Four upright screws raise a pallet platform together; we need 160 a year. Heights are in mm from the lower face of the screw's bearing.

The bearing, 25 bore and 20.6 high, takes all the load, up to 5 kN downwards. Directly below it sits a chain sprocket with a hub 20 long, an 18 mm bore and a 6 x 6 x 14 key. It is held from below by an M6 screw and a washer.

Above runs a bronze nut, 44 long, threaded Tr24x5. Its lower face travels from 31.65 to 111.65, and the screw itself must stop it at the lowest point. A hollow post with a 26 mm bore comes down over the screw.

It turns at about 100 rpm with up to 14 N m, is greased, and should not run back under load.

Below its collar the screw steps down towards the sprocket end, so bearing and sprocket go on from there. It is turned from one C45 bar between chuck and centre.

A 32 mm collar sits on the bearing's inner ring and passes the load down. Its top is at 31.65, where it meets the nut and ends the travel. Below, a 25 mm seat takes the bearing with a slight press fit, and an 18 mm end takes the sprocket. That end stops 0.65 mm short of the sprocket's lower face, so the washer clamps the hub and not the shaft.

The thread runs to 155.65, level with the top of the raised nut, and its end is tapered to start the nut. An 18 mm neck gives the threading tool its run-out. There 5 kN makes 20 MPa and 14 N m adds 12 MPa in shear.

Tr24x5 has a lead angle of 4.2 degrees, so ordinary greased friction holds the load.

CAD program (CadQuery, mm):

```python
"""Lift screw. Here z = 0 is the floor; the bearing's lower face, from which the brief measures, is at z = 71.35."""

import math
import cadquery as cq

SNUG = 0.006  # interference of the bearing's seat, k5
LEAD_IN = 0.5
PITCH = {3: 0.5, 4: 0.7, 5: 0.8, 6: 1, 8: 1.25, 10: 1.5}
CORE = {3: 2.5, 4: 3.3, 5: 4.2, 6: 5, 8: 6.8, 10: 8.5}
KEY_DEPTH = {6: 3.5, 8: 4}  # DIN 6885
LIFT_STOPS = (-32, 48)
CHAIN_Z = 54
TOOTH_W = 5.3
SPROCKET_Z, SPROCKET_BORE = CHAIN_Z - TOOTH_W / 2, 18
SPROCKET_HUB = (40, 20)
SMALL_KEY = (6, 6, 14)
BEARING, BEARING_Z, ABUTMENTS = (25, 52, 20.6), SPROCKET_Z + SPROCKET_HUB[1], (32, 45)  # bearing 3205: its two rows take the load and the chain's pull
SCREW_D, SCREW_LEAD, SCREW_DEPTH, SCREW_ROOT_W, SCREW_COLLAR_TOP = 24, 5, 2.75, 1.8, 103  # Tr24x5
NUT_Z = SCREW_COLLAR_TOP - LIFT_STOPS[0]
NUT_L = 44
SCREW_THREAD = (SCREW_COLLAR_TOP + 8, NUT_Z + NUT_L + LIFT_STOPS[1])


def tapped(d, mouth, depth):
    """Blind thread upwards from its mouth, over a deeper core hole."""
    start = cq.Workplane("XY", origin=(0, 0, mouth))
    core = start.circle(CORE[d] / 2).extrude(depth + 3 * PITCH[d])
    return start.circle(d / 2).extrude(depth).union(core)


def keyway(key, d, z):
    """Seat of a parallel key (width, height, length) on the +x side of a shaft."""
    return (
        cq.Workplane("YZ", origin=(d / 2 - KEY_DEPTH[key[0]], 0, z))
        .slot2D(key[2], key[0], 90)
        .extrude(d)
    )


SCREW_FOOT = SPROCKET_Z + 0.65
SMALL_KEY_Z = SPROCKET_Z + SPROCKET_HUB[1] / 2
BEARING_TOP = BEARING_Z + BEARING[2]
SCREW_ROOT = SCREW_D - 2 * SCREW_DEPTH
THREAD_START = SCREW_COLLAR_TOP + 3  # where the groove's middle crosses +x


def thread_groove(root, beyond):
    """One turn of a 30 degree trapezoidal groove, from its root's radius to a radius past the crest."""
    wide = SCREW_ROOT_W / 2 + abs(beyond - root) * math.tan(math.radians(15))
    path = cq.Wire.makeHelix(SCREW_LEAD, SCREW_LEAD, root)
    return (
        cq.Workplane("XZ")
        .polyline([(root, -SCREW_ROOT_W / 2), (beyond, -wide), (beyond, wide), (root, SCREW_ROOT_W / 2)])
        .close()
        .sweep(path, isFrenet=True)
    )


def lift_screw_section():
    """Half section of the turned screw, with its square outer corners chamfered."""
    hub_r = (SPROCKET_BORE - 0.03) / 2
    seat_r = (BEARING[0] + SNUG) / 2
    collar_r = ABUTMENTS[0] / 2
    neck_r = (SCREW_ROOT - 0.5) / 2
    crest_r = SCREW_D / 2
    seat_z = BEARING_Z + 0.3
    return (
        cq.Workplane("XZ")
        .polyline([
            (0, SCREW_FOOT),
            (hub_r - LEAD_IN, SCREW_FOOT),
            (hub_r, SCREW_FOOT + LEAD_IN),
            (hub_r, seat_z),
            (seat_r - LEAD_IN, seat_z),
            (seat_r, seat_z + LEAD_IN),
            (seat_r, BEARING_TOP),
            (collar_r - LEAD_IN, BEARING_TOP),
            (collar_r, BEARING_TOP + LEAD_IN),
            (collar_r, SCREW_COLLAR_TOP - LEAD_IN),
            (collar_r - LEAD_IN, SCREW_COLLAR_TOP),
            (neck_r, SCREW_COLLAR_TOP),
            (neck_r, SCREW_THREAD[0]),
            (crest_r - LEAD_IN, SCREW_THREAD[0]),
            (crest_r, SCREW_THREAD[0] + LEAD_IN),
            (crest_r, SCREW_THREAD[1] - 3),
            (crest_r - 3, SCREW_THREAD[1]),
            (0, SCREW_THREAD[1]),
        ])
        .close()
    )


def make_lift_screw():
    groove = thread_groove(SCREW_ROOT / 2, SCREW_D / 2 + 0.4)
    part = lift_screw_section().revolve(360, (0, 0, 0), (0, 1, 0))
    for z in range(THREAD_START, SCREW_THREAD[1] + 2, SCREW_LEAD):
        part = part.cut(groove.translate((0, 0, z)))
    part = part.cut(keyway(SMALL_KEY, SPROCKET_BORE, SMALL_KEY_Z))
    return part.cut(tapped(6, SCREW_FOOT, 16))


result = make_lift_screw()
```
